The back wall of a UV-cleaned chamber has an opening for two lift arms that also step sideways. A cover that travels with the arms must close the rest of it. Heights are from the chamber's deck; x is from the arms' centreline.

- Opening: 90 wide, from -3 to 208 high.
- The arms' centreline moves 24 mm to each side of the opening's middle, overrun included.
- Both arms are 30 wide where they pass the cover. Between them they sweep heights 32 to 201.5.
- Mounting plane: 3 mm behind the wall's rear face. It has M3 threads at x ±62, height 271, in the front edge of a plate that spans 267 to 275, and one at x 0, height 24, in a standoff.
- The cover must not touch the wall.
- It meets splashes, 70% ethanol and germicidal UV, and carries only itself.
- 300 a year.

The cover has to overlap the opening even at the ends of the travel. Half the opening plus the travel is 45 + 24 = 69 mm; I make the half-width 75, so 6 mm still overlaps at either end. It runs from 6 mm below the deck's level to 276 mm above it, which also brings it up to the threads in the upper plate.

A slot 33 mm wide lets the 30 mm arms through with 1.5 mm on each side. It spans heights 31 to 205, just beyond the arms' sweep. The lower screw sits below the slot and holds that end at its distance from the wall.

Flat stainless 304, 1 mm thick, is laser cut and passivated. It stands up to ethanol and UV without paint that could degrade. In the 3 mm behind the wall it leaves a 2 mm gap, so nothing rubs. With no load to carry, it needs no folds.

The model, in FreeCAD:

```python
"""Shield. x is from the arms' centreline, y is the height above the bench, with the chamber's deck at y = 88,
and z runs from the mounting plane towards the chamber's wall."""

import FreeCAD as App
import Part
from FreeCAD import Vector

SIDES = (-1, 1)
CLEAR = {3: 3.4, 4: 4.5, 5: 5.5}
SHEET_T = 1
COLUMN_TOP = 355
TOP_T = 8
SHIELD_W, SHIELD_LOW, SHIELD_SLOT = 150, 82, (33, 119, 293)
SHIELD_SCREWS = [(0, 112), *[(s * 62, COLUMN_TOP + TOP_T / 2) for s in SIDES]]


def panel(width, low, top, radius):
    box = Part.makeBox(width, top - low, SHEET_T, Vector(-width / 2, low, 0))
    corners = [e for e in box.Edges if abs(e.CenterOfMass.z - SHEET_T / 2) < 1e-6]
    return box.makeFillet(radius, corners)


def bore(places, d, depth):
    return [Part.makeCylinder(d / 2, depth, Vector(x, y, 0)) for x, y in places]


shield = panel(SHIELD_W, SHIELD_LOW, COLUMN_TOP + TOP_T + 1, 2)
shield = shield.cut(panel(*SHIELD_SLOT, 1))
for hole in bore(SHIELD_SCREWS, CLEAR[3], SHEET_T):
    shield = shield.cut(hole)

result = shield
Part.show(result)
```
